Two small slides of a die casting machine are each locked by a pair of toggles with 20 kN, and a part behind them has to take that thrust and carry the hydraulic cylinder that works them. Measured from the slide's axis and the rear face of the 3 mm shim on its bracket, the bracket's walls lie 52 to 70 mm to each side, with M10 threads at 61 mm, 18 mm above and below the middle; the toggles' rear pins, 10 mm thick, sit 38 mm to each side and 34 mm in front, in link forks with a 16.4 mm gap. The cylinder's face lies 25 mm behind, with a 24 mm spigot and four M5 threads on a 28.3 mm square, and a rod head 32 mm wide moves between the toggles; release agent is sprayed nearby, and 40 a year are needed.

The toggles push at 38 mm from the axis and the screws hold at 61 mm, so the part bends like a short beam. Each side brings 10 kN x 23 mm = 230 N m. The weakest section is the middle, where the 24 mm cylinder bore leaves 43.5 of 67.5 mm: 230,000 / (43.5 x 25² / 6) = 51 N/mm². The 25 mm thickness is ample for 42CrMo4.

Two lugs, 20 mm wide and 16 mm thick, reach forward into the link forks with 0.2 mm of play on each face. A pin bears directly in its eye with 10,000 / (10 x 16) = 63 N/mm². The lugs stand 56 mm apart, which lets the rod head pass.

Lugs and plate are milled from one block, so no joint between them carries the thrust, and the eyes are reamed. The heads of the cylinder's M5 screws are sunk in the front face, out of the rod head's way.

Nickel plating protects it from the wet release agent.

The part in CadQuery (millimetres):

```python
"""Core tail block.

X runs back along the slide's axis, toward the cylinder; the shim's rear face lies at x = 278.
"""

import cadquery as cq

CLEAR = {3: 3.4, 4: 4.5, 5: 5.5, 6: 6.6, 8: 9, 10: 11, 12: 13.5, 16: 17.5}  # clearance holes
COUNTERBORE = {4: 8, 5: 10, 6: 11, 8: 15, 10: 18, 12: 20, 16: 26}

DIE = 63.5
link, line, lug, eye, leaf, front = 32, 38, 10, 10, 8, 180
end, inside, outside, tail, screw = 278, 52, 70, 25, 10
gland, ties, tie = 24, 28.3, 5

wall_middle = (inside + outside) / 2
rear = front + 2 * link
eyes = [(rear, -line), (rear, line)]

# Takes the toggles' thrust, and carries the cylinder.
tail_block = (
    cq.Workplane("YZ", origin=(end, 0, 0))
    .rect(2 * outside, DIE + 4)
    .extrude(tail)
    .edges("|X")
    .fillet(4)
)

lugs = (
    cq.Workplane("XY", origin=(0, 0, -leaf))
    .pushPoints([((rear + end) / 2, -line), ((rear + end) / 2, line)])
    .rect(end - rear, 2 * lug)
    .extrude(2 * leaf)
)
lug_ends = (
    cq.Workplane("XY", origin=(0, 0, -leaf))
    .pushPoints(eyes)
    .circle(lug)
    .extrude(2 * leaf)
)
tail_block = tail_block.union(lugs.union(lug_ends))

tail_block = (
    tail_block
    .copyWorkplane(cq.Workplane("XY", origin=(0, 0, leaf)))
    .pushPoints(eyes)
    .hole(eye, 2 * leaf)
)

# The plate is drilled from its front face, towards +X.
plate_front = cq.Workplane("ZY", origin=(end, 0, 0))
result = (
    tail_block
    .copyWorkplane(plate_front)
    .hole(gland, tail)
    .copyWorkplane(plate_front)
    .rarray(2 * 18, 2 * wall_middle, 2, 2)
    .hole(CLEAR[screw], tail)
    .copyWorkplane(plate_front)
    .rarray(ties, ties, 2, 2)
    .cboreHole(CLEAR[tie], COUNTERBORE[tie], tie, tail)
)
```
